This piece turns on top of a robot's base and carries its two shoulder gearboxes. Zero is the end face of the upright hollow shaft that drives it; heights go up from there.

- Shaft: 100 mm outside, 55 mm bore, eight M12 bolts from below on a 78 mm circle, reaching 26 mm past its end, and an 8 mm dowel on that circle.
- Gearboxes: upright faces 129 mm to either side of the axis. Each takes six M12 screws, 42 mm apart, at height 69, and two 8 mm dowels 266 mm apart.
- Cables rise through the shaft, in a liner with a 104 mm flange at height 30, and branch to both sides. Two M4 screws, 92 mm apart, hold the flange.
- A stop pin stands at 224 mm radius, its tip at height 33. It pushes back with 15 kN.
- Fixed parts: a casing up to 11 mm below zero, its breather at 201 mm radius up to 6 mm below zero, the stop pin's rubber bellows up to height 3, a can from 233 mm radius outward.
- Zero mark: a 3 mm drilled mark on this piece's rim lines up with one on the casing, a quarter turn from the pin, when the stop lug stands opposite the pin.

Overturning moment 2,500 N m at peak. 1,000 a year.

The moment has to get from two side faces into a 100 mm shaft, and cables need room in between. An open-topped box does both. I sand-cast it in iron: stiff, cheap at 1,000 a year, and the weight sits low.

The shaft enters a recess 3 mm deep. At 2,500 N m the most loaded of the eight bolts sees 2 x 2,500 / (8 x 0.039) = 16 kN, well below an M12's preload. Their threads are in the thick centre, which rises to height 30 and carries the liner's flange.

The side walls are about 26 mm thick at the screws, enough for full M12 threads in iron. Both are milled parallel, 258 mm apart. The top is open for the cables and has four M6 threads for a lid, and the floor has four 8 mm drain holes.

The stop lug is cast on. It is 26 mm wide at the tip, broadens toward its root, and ends at 230 mm radius, so it meets the pin and passes the can.

CAD program (CadQuery, mm):

```python
"""Platform. z counts from the base's mounting face: the brief's zero, the shaft's end face, is at z = 283. The stop lug points to -x."""

from math import radians, tan
import cadquery as cq

SHOULDER_Z = 750
STOCK = 3  # on the machined faces of castings
DRAFT = 2
EDGE = 0.5  # lead-in on bores and shoulders
EASY = 0.04  # a pilot or a sliding seat is so much smaller
MARK_D = 3
MARK_DEPTH = 1.5
PITCH = {3: 0.5, 4: 0.7, 5: 0.8, 6: 1, 8: 1.25, 10: 1.5, 12: 1.75, 16: 1.5, 20: 2.5}  # M16 is fine, for plugs and sockets


def on_shaft(d):
    """A bearing's seat on a shaft, k5 to n5."""
    return round(d + (0.01 if d < 30 else 0.02 if d < 60 else 0.03), 2)


AXLE_D, AXLE_BORE, AXLE_Z = on_shaft(100), 55, (-76, 88)
AXLE_PCD, AXLE_BOLTS, AXLE_PILOT = 78, 8, 3
PAD_Z = -45
DECK_Z = 195
LINER_Z = (108, 313)
LINER_SCREWS = [(-46, 0), (46, 0)]
JOINT_Y = 174  # where the two halves of each gearbox meet; the face bolted to this piece lies 45 further in (PAD_Z), at 129
PLATFORM_Z = (284, 297, 324, 385)  # disc, plate, ledge, top
PLATFORM_L, STOP_LUG = 320, [(230, 13, 4), (208, 13, 20), (160, 45, 0)]  # the lug from tip to root: radius, half width, rounding
LID_SCREWS = [(x, y) for x in (-138, 138) for y in (-116, 116)]
PLATFORM_DRAINS = [(x, y) for x in (-125, 125) for y in (-75, 75)]
FOOT_BOLT_DROP = 398
FOOT_BOLTS, FOOT_DOWELS = [-105, -63, -21, 21, 63, 105], [-133, 133]


def above(z):
    return cq.Workplane("XY", origin=(0, 0, z))


def oblong(length, width, r):
    return cq.Sketch().rect(length, width).vertices().fillet(r)


def blind(plane, points, d, depth, drill, beyond):
    """Blind holes into the plane, with the drill's deeper, pointed end."""
    floor = depth + beyond
    hole = (
        cq.Workplane("XZ")
        .polyline([(0, 0), (d / 2, 0), (d / 2, -depth), (drill / 2, -depth), (drill / 2, -floor),
                   (0, -floor - drill / 2 * tan(radians(20)))])
        .close()
        .revolve(360, (0, 0), (0, 1))
        .val()
    )
    return cq.Workplane(plane).pushPoints(points).eachpoint(lambda loc: hole.moved(loc), True)


def tapped(plane, points, d, depth):
    """Blind threads, drilled three pitches deeper."""
    return blind(plane, points, d, depth, d - PITCH[d], 3 * PITCH[d])


def reamed(plane, points, d, depth):
    """Blind H7 holes."""
    return blind(plane, points, d, depth, d - 0.2, 1.5)


def platform_casting():
    disc, plate, ledge, top = PLATFORM_Z
    half, hub = JOINT_Y + PAD_Z + STOCK + 2, DECK_Z + AXLE_Z[1] - AXLE_PILOT

    # the boss under the liner, drafted, and blended into the floor at its foot
    foot, boss_top, blend = plate + 0.5, LINER_Z[1] + STOCK, 4
    wide, sunk = 54 + (boss_top - foot) * tan(radians(DRAFT)), foot - 0.4
    section = (
        cq.Sketch()
        .polygon([(0, boss_top), (54, boss_top), (wide, sunk), (wide + 1.1 * blend, sunk),
                  (wide + 1.1 * blend, foot - 1), (0, foot - 1), (0, boss_top)])
        .vertices(">>X[-2]")
        .fillet(blend)
    )
    boss = cq.Workplane("XZ").placeSketch(section).revolve(360, (0, 0), (0, 1))

    room = (
        above(foot)
        .placeSketch(
            oblong(2 * 144, 2 * 101, 40),
            oblong(2 * 147, 2 * 104, 40).moved(cq.Location(cq.Vector(0, 0, top + STOCK + 1 - foot))),
        )
        .loft()
        .edges("<Z")
        .fillet(6)
        .cut(boss)
    )

    section = (
        cq.Sketch()
        .polygon([(0, hub - STOCK), (93, hub - STOCK), (94, disc), (162, disc), (163, plate), (0, plate), (0, hub - STOCK)])
        .vertices(">>Y[1]")
        .fillet(3)
    )
    (tip, tip_y, tip_r), (neck, neck_y, neck_r), (root, root_y, _) = STOP_LUG
    lug = (
        cq.Sketch()
        .polygon([(-root, root_y), (-neck, neck_y), (-tip, tip_y), (-tip, -tip_y), (-neck, -neck_y), (-root, -root_y), (-root, root_y)])
        .vertices(">>X[1]")
        .fillet(neck_r)
        .reset()
        .vertices("<X")
        .fillet(tip_r)
    )
    return (
        cq.Workplane("XZ")
        .placeSketch(section)
        .revolve(360, (0, 0), (0, 1))
        .union(above(plate).placeSketch(oblong(340, 344, 80)).extrude(ledge - plate, taper=DRAFT))
        .union(above(plate).placeSketch(oblong(PLATFORM_L, 2 * half, 14)).extrude(top + STOCK - plate, taper=1.5))
        .union(above(plate).placeSketch(lug).extrude(ledge - plate - 1, taper=DRAFT))
        .cut(room)
    )


_, _, ledge, top = PLATFORM_Z
seat, half, row = DECK_Z + AXLE_Z[1], JOINT_Y + PAD_Z, SHOULDER_Z - FOOT_BOLT_DROP
pilot = seat - AXLE_PILOT
pilot_r, bore_r = (AXLE_D + EASY) / 2, AXLE_BORE / 2

axle_bore = (
    cq.Workplane("XZ")
    .polyline([(0, pilot), (pilot_r + EDGE, pilot), (pilot_r, pilot + EDGE), (pilot_r, seat), (bore_r, seat),
               (bore_r, LINER_Z[1] - 3), (bore_r + 3, LINER_Z[1]), (0, LINER_Z[1])])
    .close()
    .revolve(360, (0, 0), (0, 1))
)

platform = (
    platform_casting()
    # the stock on the round faces
    .cut(above(pilot).circle(100).extrude(-STOCK - 2))
    .cut(above(top).circle(220).extrude(STOCK + 2))
    .cut(above(LINER_Z[1]).circle(60).extrude(STOCK + 2))
    .cut(axle_bore)
    .cut(tapped(cq.Plane((0, 0, LINER_Z[1])), LINER_SCREWS, 4, 11))
    .cut(above(seat).polarArray(AXLE_PCD / 2, 22.5, 360, AXLE_BOLTS).circle(6).extrude(35))
    .cut(reamed(cq.Plane((0, AXLE_PCD / 2, seat), (1, 0, 0), (0, 0, -1)), [(0, 0)], 8, 11))
    .cut(tapped(cq.Plane((0, 0, top)), LID_SCREWS, 6, 12))
    .cut(above(seat).pushPoints(PLATFORM_DRAINS).circle(4).extrude(20))
)

for side in (1, -1):
    wall = cq.Plane((0, side * half, row), (1, 0, 0), (0, side, 0))
    platform = (
        platform
        .cut(cq.Workplane("XY", origin=(0, side * (half + 4), ledge + 1)).box(400, 8, top + 19 - ledge, centered=(True, True, False)))
        .cut(cq.Workplane(wall).pushPoints([(x, 0) for x in FOOT_BOLTS]).circle(6).extrude(98 - half))
        .cut(reamed(wall, [(x, 0) for x in FOOT_DOWELS], 8, 11))
    )

# sync mark
platform = platform.cut(
    cq.Workplane("XZ", origin=(0, -162.5 - 1, 291)).circle(MARK_D / 2).extrude(-1 - MARK_DEPTH)
)

result = platform
```
